Each end of a dry vane pump's grey iron cylinder is closed by a cover that also carries the rotor; 800 are needed a year. Measured from its inner face, it holds a 40 x 7 mm seal on a 30 mm shaft and a 6304 bearing (52 x 15 mm) that starts at 17 mm at one end of the pump and 18 mm at the other, under a cap with three M6 screws on a 66 mm circle; the cylinder offers six M6 threads and two 6 mm dowels on a 126 mm circle. The bearing takes 715 N sideways, rotor and carbon vanes run dry within 0.15 mm of the inner face, grease must not reach them, the pump is opened for service, and at the outer end the cooling ducts reach 174 mm diameter with fan blades 139 mm behind, where ISO 13857 allows a 20 mm gap.

The cover has to hold the shaft true to the cylinder and keep bearing grease out of a dry chamber. Sand-cast grey iron grows with the iron cylinder, and carbon can rub on its ground inner face.

- **Bearing seat:** 52 mm bore from 17 to 36 mm, so the bearing fits at either depth and one casting serves both ends.
- **Drain:** between seal and bearing lies a 44 mm room with a 4 mm hole pointing down. Spent grease leaves there instead of pressing on the seal.
- **Boss:** 85 mm across, which leaves 4 mm of iron between the cap's threads and the bearing seat, and 6.5 mm outside them.
- **Flange:** 10 mm thick and 142 mm across. It narrows the open duct to (174 - 142) / 2 = 16 mm, under the 20 mm allowed.
- **Dowel holes:** two, reamed, because the screws have 0.6 mm of play and cannot place the bearing.
- **Jacking threads:** two M6, to push the cover off its dowels at service.

The part in build123d (millimetres):

```python
"""End cover."""

from math import cos, radians, sin
from build123d import *

G12, G34, PIPE_PITCH = 20.96, 26.44, 1.814  # ISO 228 G 1/2 and G 3/4
THREADS = {3: (0.5, 2.5), 6: (1, 5), 8: (1.25, 6.8), 10: (1.5, 8.5), 16: (1.5, 14.5), G12: (PIPE_PITCH, 19), G34: (PIPE_PITCH, 24.5)}  # pitch, tap drill
CLEAR = {6: 6.6, 8: 9, 10: 12}
COVER_D, COVER_T, COVER_H, COVER_SCREW_R, DOWEL_D, DOWEL_ANGLES = 142, 10, 36, 63, 6, (30, 210)
BEARING_D = 52
BEARING_Z = 17
SEAL_D, SEAL_W, SEAL_Z, SHAFT_HOLE, BOSS_FILLET = 40, 7, 3, 31, 1.5
DRAIN_ROOM, DRAIN_FLOOR, DRAIN_D, DRAIN_Z = 44, 11.5, 4, 14  # spent grease and leaked air leave downward between bearing and seal
CAP_D = 85
CAP_SCREW_R = 33


def around(r, angle):
    return r * sin(radians(angle)), r * cos(radians(angle))


def circle(r, angles):
    return [around(r, 90 - a) for a in angles]


CAP_SCREWS = circle(CAP_SCREW_R, (0, 120, 240))
X = Vector(1, 0, 0)
Z = Vector(0, 0, 1)


def at_z(z, places):
    return [(x, y, z) for x, y in places]


def section(*corners, plane=Plane.XZ):
    """A sketch through corners (u, v), or (u, v, radius) where they are rounded."""
    with BuildSketch(plane) as sketch:
        Polygon(*[c[:2] for c in corners], align=None)
        for u, v, r in (c for c in corners if len(c) > 2):
            fillet(sketch.vertices().sort_by_distance((u, v, 0))[0], r)
    return sketch.sketch


def rods(places, way, d, length, mode=Mode.ADD):
    add([Solid.make_cylinder(d / 2, length, Plane(p, z_dir=way)) for p in places], mode=mode)


def holes(places, way, d, depth):
    rods(places, way, d, depth, Mode.SUBTRACT)


def tapped(places, way, d, depth):
    """Threaded holes, drilled three pitches deeper."""
    pitch, drill = THREADS[d]
    holes(places, way, d, depth)
    holes(places, way, drill, depth + 3 * pitch)


COVER_BORE = [(BEARING_D / 2 + 0.5, COVER_H), (BEARING_D / 2, COVER_H - 0.8), (BEARING_D / 2, BEARING_Z), (DRAIN_ROOM / 2, BEARING_Z), (DRAIN_ROOM / 2, DRAIN_FLOOR),
              (SEAL_D / 2 + 0.4, DRAIN_FLOOR), (SEAL_D / 2, SEAL_Z + SEAL_W), (SEAL_D / 2, SEAL_Z), (SHAFT_HOLE / 2, SEAL_Z)]

with BuildPart() as cover:
    revolve(section((SHAFT_HOLE / 2, 0), (COVER_D / 2, 0), (COVER_D / 2, COVER_T), (CAP_D / 2, COVER_T, BOSS_FILLET), (CAP_D / 2, COVER_H), *COVER_BORE))
    holes([(0, 0, DRAIN_Z)], -X, DRAIN_D, CAP_D)
    holes(at_z(0, circle(COVER_SCREW_R, range(0, 360, 60))), Z, CLEAR[6], COVER_T)
    holes(at_z(0, circle(COVER_SCREW_R, DOWEL_ANGLES)), Z, DOWEL_D + 0.02, COVER_T)
    holes(at_z(0, circle(COVER_SCREW_R, (90, 270))), Z, 6, COVER_T)  # jacking threads
    tapped(at_z(COVER_H, CAP_SCREWS), -Z, 6, 14)

result = cover.part
```
